Two links of a robot arm turn against each other with a narrow gap between their end faces. This ring keeps splashes and lint out of the joint behind it.

Datum: end face of the link that holds the seal, z = 0.
- Seat for the ring: a rebate round the 78 mm bore, 80.4 mm in diameter and 1.5 mm deep. The ring is bonded there.
- The joint itself fills the 78 mm bore and must not be touched.
- The other link's flat face is at z = 0.6 mm and reaches from 78.8 to 83.4 mm in diameter.
- Turning: up to 178° each way at 180°/s, with grease on the contact.
- Drag must stay small beside the joint's 60 Nm.
- IP54, indoors, damp.
- 3,000 a year.

A plain ring squeezed in the gap would drag, and would change its force with every tenth of a millimetre. I use a root that fills the rebate and a thin lip that bends.

The root runs from 78.2 to 80.4 mm in diameter and 1.5 mm deep, so it stays 0.1 mm clear of the joint and has a wall and a floor to bond to. The lip leans outward to 81.2 mm, well within the opposite face. Its tip stands at 0.85 mm when free. The other link presses it back by 0.25 mm, enough to follow small errors of the gap.

The outward lean matters: water that enters the gap gets behind the lip and pushes it against the face instead of lifting it.

NBR stands the grease. The ring is compression moulded in one piece, so there is no joint in the lip where water could pass.

The part in CadQuery (millimetres):

```python
"""Seam seal 78. Bonded into the link's face at z = 0. Its greased lip points outward and runs on the next link; it is drawn free"""

import cadquery as cq

GAP = 0.6  # between two links that turn
SEAL_REBATE = (1.2, 1.5)  # at a turning seam, in the link that holds the module: width and depth
SEAL_LIP = (1.6, 0.25)  # its tip from the seat, and how far the turning link presses it back

seat, (width, depth), (tip, preload) = 78 / 2, SEAL_REBATE, SEAL_LIP

result = (
    cq.Workplane("XZ")
    .polyline([
        (seat + 0.1, -depth),
        (seat + width, -depth),
        (seat + width, 0),
        (seat + tip, GAP),
        (seat + tip, GAP + preload),
        (seat + 0.1, 0.2),
    ])
    .close()
    .revolve(360, (0, 0, 0), (0, 1, 0))
)
```
